Cooling air enters a chiller through its front, where a grille covers the inlet and carries a washable mesh. All positions are from the inlet's centre.
- The inlet in the flat front wall is 520 mm wide and 680 mm high.
- The wall has 3.2 mm pilot holes for 4.2 mm screws at ±200 mm across and ±348 mm up.
- The mesh frame, 514 × 674 × 9 mm and 0.7 kg, hangs behind the grille inside the inlet. Its pilot holes are at ±249 mm across and ±200 mm up.
- Other screw heads on the wall begin 361 mm above and below the centre.
- Airflow is about 4,300 m³/h (estimate), with little resistance.
- A 12 mm rod must not pass, and the bars must stand being leant on.
- The grille comes off monthly for washing.
- 400 a year.

A flat plate does the whole job, so this is 3 mm galvanised sheet, laser cut without a bend and powder coated. At 550 × 712 mm it laps the inlet by 15 mm at the sides and 16 mm above and below, and stays clear of the neighbouring screw heads.

The slots are 9 mm high, too narrow for the 12 mm rod. There are 6 × 46 of them, each 74 mm long, and together they open 276 × 74 × 9 = 0.184 m². The air passes at 4,300 / 3,600 / 0.184 = 6.5 m/s.

Upright webs of 6 mm break up the rows. They tie the bars together, so that neighbours share a push, but nothing stands behind them, and the bars still span the 520 mm inlet.

Being leant on sets the thickness. Say 250 N in the middle: even if all 45 bars between the rows shared it equally, in 1.5 mm sheet they would be bent to 250 × 520 / 4 / (45 × 5 × 1.5² / 6) = 385 MPa, and this sheet yields at about 250 MPa. The 3 mm sheet brings the stress down to 96 MPa and leaves room for the middle bars to take more than their share.

Four screws hold the grille to the wall and four more hold the mesh to the grille, all through 4.8 mm holes in the solid border. The two come off together, and weigh 4.9 + 0.7 = 5.6 kg.

The part in CadQuery (millimetres):

```python
"""Air grille."""

import cadquery as cq


def corners(a, b):
    return [(i * a / 2, k * b / 2) for i in (-1, 1) for k in (-1, 1)]


CLEAR_SCREW = 4.8
SHEET = 3  # 1.5 would yield when leant on
INLET_W = 520
INLET_H = 680
GRILLE, GRILLE_SLOT, GRILLE_PITCH, GRILLE_SLOTS = (INLET_W + 30, INLET_H + 32, 6), (74, 9), (80, 14), (6, 46)
GRILLE_SCREWS, MESH_SCREWS = corners(400, INLET_H + 16), corners(INLET_W - 22, 400)

width, height, radius = GRILLE

result = (
    cq.Workplane("XY")
    .rect(width, height)
    .extrude(SHEET)
    .edges("|Z")
    .fillet(radius)
    .faces(">Z")
    .workplane()
    .rarray(*GRILLE_PITCH, *GRILLE_SLOTS)
    .rect(*GRILLE_SLOT)
    .cutThruAll()
    .faces(">Z")
    .workplane()
    .pushPoints(GRILLE_SCREWS + MESH_SCREWS)
    .hole(CLEAR_SCREW)
)
```
